Needed 1,000 times a year, this is the front half of the case round a drone's slide-in battery, a 1.22 kg lithium block of 54.6 × 80.6 mm section. From the middle of the front face, the rear half (62 × 88 mm outside, corners R9, with a tongue 2.4 mm long and 0.95 mm thick) joins 84 mm aft, and a 10 × 16 mm plug comes out 29.5 mm below centre, where the face also presses on a foam ring, 22 × 28 mm outside and 12 × 18 mm inside. Four studs, 3.4 mm across, stop the face 18 mm to either side, 19.5 mm below and 26.5 mm above centre, and so squeeze the ring from 3 to 1.9 mm. The bay's floor and ceiling lie 46.5 mm below and above centre, each with two rails 1.4 mm wide and 2 mm high, 11 mm to either side, and on the outer side of each rail a ramp stands 0.7 mm high from 20 to 26 mm aft, and thickens the rail outward by as much; the pack must slide in by hand and sit without rocking, outdoors and in the wet.

The case holds lithium cells, so it is moulded in flame-retardant PC-ABS, with 2 mm walls. The mould opens along the slide. The sides therefore draw in by 0.8 mm toward the front, and the front edge by 2 mm more, which also helps the pack find its bay.

Four runners, 2.4 mm wide at the joint, pass outside the rails with 0.2 mm to spare there. At the joint they clear floor and ceiling by 0.15 mm. They fall by 0.64 mm toward the front, and each flank draws in by as much, which leaves them 1.1 mm wide, so the pack runs freely until the ramps close on them, at the crest and from the side, and leave less than 0.1 mm. Their last 8 mm slope down to the case as a lead-in.

The plug's window is 0.4 mm larger than the plug, and the flat face round it seals on the foam ring. Below the plug this face ends 41.2 mm under centre, so only 2.7 mm of the ring's 5 mm width bears on it there; the seal is narrower, but unbroken. At the joint a 1 mm lip overlaps the rear half's tongue, so the two halves line up for welding.

The part in build123d (millimetres):

```python
"""Pack front. +X points aft and +Z up; the middle of the front face lies at x = -30.1, y = z = 0.
DECK_Z, ROOF_Z, PACK_Z and PACK_PLUG_Z are heights in the drone, of which only the differences count here."""

import math
from build123d import *

SIDES = (-1, 1)  # below, above
PLUG_GAP = 1.9
DECK_Z = 17
TOWER = (-106, -32)
ROOF_Z = 110
PACK_PLUG = (15 + PLUG_GAP, 10, 16)
PACK_PLUG_Z = 34
PACK_Z = 63.5
PACK_W = 62
PACK_H = 88
PACK_R = 9
PACK_WALL = 2
PACK_X, PACK_SEAM, PACK_LAP, RUNNER_Y, PACK_PLAY = (TOWER[1] + PLUG_GAP, 135), 54, 2.5, 13.1, 0.15
RUNNER_W, RUNNER_L, RUNNER_TIP, RUNNER_DRAFT = 2.4, 64, 8, 0.01
PACK_RAMP = (1.5, 7)


def oblong(x0, x1, y0, y1, r=0):
    return [(x1, y0, r), (x1, y1, r), (x0, y1, r), (x0, y0, r)]


def corners(points):
    """Each corner of a closed figure: its point, its radius, and the ways back and onward."""
    for before, (x, y, *r), after in zip(points[-1:] + points[:-1], points, points[1:] + points[:1]):
        here = Vector(x, y)
        yield here, r[0] if r else 0, (Vector(*before[:2]) - here).normalized(), (Vector(*after[:2]) - here).normalized()


def inset(points, by):
    """A convex figure drawn in all round."""
    return [(*tuple(p + (a + b).normalized() * by / math.sin(math.radians(a.get_angle(b)) / 2))[:2], r and max(r - by, 0.5)) for p, r, a, b in corners(points)]


def outline(points, plane=Plane.XY):
    """A sketch through corners (x, y) or (x, y, radius)."""
    with BuildSketch(plane) as sketch:
        with BuildLine():
            ends = []
            for p, r, a, b in corners(points):
                half = math.radians(a.get_angle(b)) / 2
                ends.append((p + a * r / math.tan(half), p + b * r / math.tan(half)))
                if r:
                    ThreePointArc(ends[-1][0], p + (a + b).normalized() * (r / math.sin(half) - r), ends[-1][1])
            for (_, start), (end, _) in zip(ends, ends[1:] + ends[:1]):
                Line(start, end)
        make_face()
    return sketch.sketch


def tiered(plan, tiers, plane=Plane.XY):
    """A drafted body: the plan, drawn in at each (height, inset)."""
    with BuildPart() as body:
        loft([outline(inset(plan, by), plane.offset(z)) for z, by in tiers], ruled=True)
    return body.part


def hollow(tiers, wall):
    """The tiers of the room in a shell that is open at its first tier."""
    way = math.copysign(1, tiers[-1][0] - tiers[0][0])
    return [(z - way * wall * (1 if (z, by) == tiers[-1] else 0.4), by + wall * (0.4 if (z, by) == tiers[-1] and len(tiers) > 2 else 1)) for z, by in tiers]


PACK_SECTION = oblong(-PACK_W / 2, PACK_W / 2, -PACK_H / 2, PACK_H / 2, PACK_R)


def pack_form(end, wall=0):
    """The front (0) or rear (1) half of a pack."""
    x, (rise, run) = PACK_X[end], PACK_RAMP
    rear = [(PACK_SEAM - 0.4 * wall, wall), (x - 5 - 0.4 * wall, 0.8 + wall), (x - rise - 0.9 * wall, 3.5 + 0.6 * wall), (x - wall, 3.5 + run + 0.1 * wall)]
    return tiered(PACK_SECTION, rear if end else hollow([(PACK_SEAM, 0), (x + 2, 0.8), (x, 2.8)], wall), Plane.YZ)


def runners(end):
    root, crest = PACK_H / 2 - 1.4, (ROOF_Z - DECK_Z) / 2 - PACK_PLAY
    rows = [(s, RUNNER_W / 2 - s * RUNNER_DRAFT, top - s * RUNNER_DRAFT) for s, top in ((0, crest), (RUNNER_L, crest), (RUNNER_L + RUNNER_TIP, PACK_H / 2 - 0.3))]
    with BuildPart() as ribs:
        for y in (-RUNNER_Y, RUNNER_Y):
            for up in SIDES:
                loft([outline(oblong(y - w, y + w, *sorted((up * root, up * top))), Plane.YZ.offset(PACK_SEAM + (2 * end - 1) * s)) for s, w, top in rows], ruled=True)
    return ribs.part


with BuildPart() as case:
    add([pack_form(0), runners(0)])
    add(pack_form(0, PACK_WALL), mode=Mode.SUBTRACT)
    extrude(outline(inset(PACK_SECTION, PACK_WALL / 2), Plane.YZ.offset(PACK_SEAM)), -PACK_LAP, mode=Mode.SUBTRACT)
    with Locations((PACK_X[0], 0, PACK_PLUG_Z - PACK_Z)):
        Box(2 * PACK_WALL, PACK_PLUG[1] + 0.4, PACK_PLUG[2] + 0.4, mode=Mode.SUBTRACT)

result = case.part
```
